- Covers the front half of a small floor robot's top and guides its power button. 300,000 a year, indoor use, in plain view.
- Datum: body centre, heights from the floor, +y forward.
- Shell: deck at z 51.5, bounded by a rim at radius 72.8. Three tapered slots, 5.04 × 5.54 at the deck with floors at z 46.5, at (±60, 20) and (0, 66), their long axes toward the button. Each floor is 1.5 thick with a 2.6 hole for a 2.3 × 8 tapping screw from below.
- Button: axis (0, 25), radius 14.03 at z 52 and 13.95 at z 60, travel 2.5 down. It may stray 0.2 sideways. A spring of about 3 N lifts its flange, radius 15.3, whose top must stop at z 52.
- Dust lid behind: its front edge sweeps to y 8.6 and down through the deck. Open, the 16 g lid leans forward and must not touch the button.

The panel is a visible cover with a guide in it, so I mould it in ABS as one piece: a 1.5 mm plate at radius 71 with a 1.2 mm skirt that stands on the deck. The rear edge is at y 8.65, and the skirt is left out along it so that the lid's nose can swing down.

A collar round the button has a bore of radius 14.3 to 14.4, which leaves about 0.34 mm all round for 0.2 mm of stray. Its foot at z 52 stops the flange. It rises to z 59, where the open lid meets it before it can reach the button.

Three bosses taper from 5 to 4.76 mm. They have 0.11 mm of play across their slots and about 0.6 along them, so shrinkage doesn't move the collar off the button. Their 1.84 mm cored holes are 7.2 deep for 6.5 mm of screw, and leave 1.3 mm of plate above.

CAD program (OpenSCAD, mm):

```openscad
// Front panel.

$fn = 96;
eps = 0.01;

WALL = 1.5;
THIN = 1.2;
DRAFT = 1;
PILOT_D = 1.8;
BOSS_D = 5;
PANEL_R = 71;
DECK = 51.5;
TOP = 55;
PLATE = TOP - WALL;
SEAM_Y = 8.4;
SEAM_GAP = 0.5;
SEAM_CORNER = 1.5;
EDGE_R = 0.5;
BUTTON_AT = [0, 25];
COLLAR_R = 15.3;
COLLAR_BORE_R = 14.3;
COLLAR_TOP = 59;
COLLAR_FOOT = 52;
PANEL_SCREWS = [[60, 20], [-60, 20], [0, 66]];
PANEL_SEAT = 46.5;

// Arc that rounds the top outer corner (x, z) of a profile whose wall leans inward by lean degrees.
function rounded(x, z, r, lean, steps = 12) =
    let (cx = x + r * tan(lean) - r / cos(lean))
    [for (i = [0 : steps])
        let (a = lean + (90 - lean) * i / steps)
        [cx + r * cos(a), z - r + r * sin(a)]];

// Round bosses or holes, d across at z0, narrowing toward z1; they start eps ahead of z0.
module post(places, d, z0, z1, draft = DRAFT) {
    way = sign(z1 - z0);
    start = z0 - way * eps;
    wide = d / 2 + eps * tan(draft);
    narrow = d / 2 - abs(z1 - z0) * tan(draft);
    for (p = places)
        translate([p.x, p.y, min(start, z1)])
            cylinder(h = abs(z1 - start),
                     r1 = way > 0 ? wide : narrow,
                     r2 = way > 0 ? narrow : wide);
}

module block(x0, x1, y0, y1, z0, z1) {
    translate([x0, y0, z0])
        cube([x1 - x0, y1 - y0, z1 - z0]);
}

// Chamfers the mouth of a hole at z; the hole runs up (way 1) or down (way -1) from there.
module lead_in(places, d, z, way, size = 0.3) {
    post(places, d + 2 * size, z, z + way * (size + 0.1), 45);
}

// Cored holes for tapping screws, from their chamfered mouth to their end.
module pilot(places, mouth, end) {
    post(places, PILOT_D + 0.04, mouth, end, 0.6);
    lead_in(places, PILOT_D, mouth, end > mouth ? 1 : -1);
}

// What lies of a disc ahead of y.
module segment(radius, y) {
    intersection() {
        circle(radius, $fn = 360);
        translate([-1.5 * radius, y])
            square([3 * radius, 2 * radius]);
    }
}

// Section of the plate's drafted rim, with its rounded top edge.
module rim(radius) {
    polygon(concat(
        [[radius - SEAM_CORNER, DECK], [radius, DECK]],
        rounded(radius - (TOP - DECK) * tan(DRAFT), TOP, EDGE_R, DRAFT),
        [[radius - SEAM_CORNER, TOP]]));
}

// A plate with a skirt round its arc, open toward the seam.
module top_plate() {
    edge = SEAM_Y + SEAM_GAP / 2;
    corner_at = PANEL_R - SEAM_CORNER;
    a = asin((edge + SEAM_CORNER) / corner_at);
    difference() {
        hull() {
            rotate([0, 0, a])
                rotate_extrude(angle = 180 - 2 * a, $fn = 360)
                    rim(PANEL_R);
            for (side = [-1, 1])
                translate([side * corner_at * cos(a), edge + SEAM_CORNER, 0])
                    rotate_extrude()
                        rim(SEAM_CORNER);
        }
        translate([0, 0, DECK - eps])
            linear_extrude(PLATE - DECK + eps)
                segment(PANEL_R - THIN, edge + 2.5);
        block(-PANEL_R + 3.5, PANEL_R - 3.5, edge - 3, edge + 3, DECK - eps, PLATE);
    }
}

module collar() {
    lean = atan(0.07 / (COLLAR_TOP - TOP - 0.5));
    translate([BUTTON_AT.x, BUTTON_AT.y, 0])
        rotate_extrude()
            polygon(concat(
                [[0, COLLAR_FOOT],
                 [COLLAR_R + 0.1, COLLAR_FOOT],
                 [COLLAR_R + 0.15, TOP - 0.5],
                 [COLLAR_R + 0.3, TOP - 0.5],
                 [COLLAR_R + 0.3, TOP],
                 [COLLAR_R + 0.07, TOP + 0.5]],
                rounded(COLLAR_R, COLLAR_TOP, 0.5, lean),
                [[0, COLLAR_TOP]]));
}

module front_panel() {
    difference() {
        union() {
            top_plate();
            collar();
            post(PANEL_SCREWS, BOSS_D, PLATE, PANEL_SEAT);
        }
        post([BUTTON_AT], 2 * COLLAR_BORE_R + 0.15, COLLAR_FOOT, COLLAR_TOP + eps, 0.6);
        lead_in([BUTTON_AT], 2 * COLLAR_BORE_R + 0.1, COLLAR_FOOT, 1, 0.25);
        pilot(PANEL_SCREWS, PANEL_SEAT, PLATE + 0.2);
    }
}

front_panel();
```
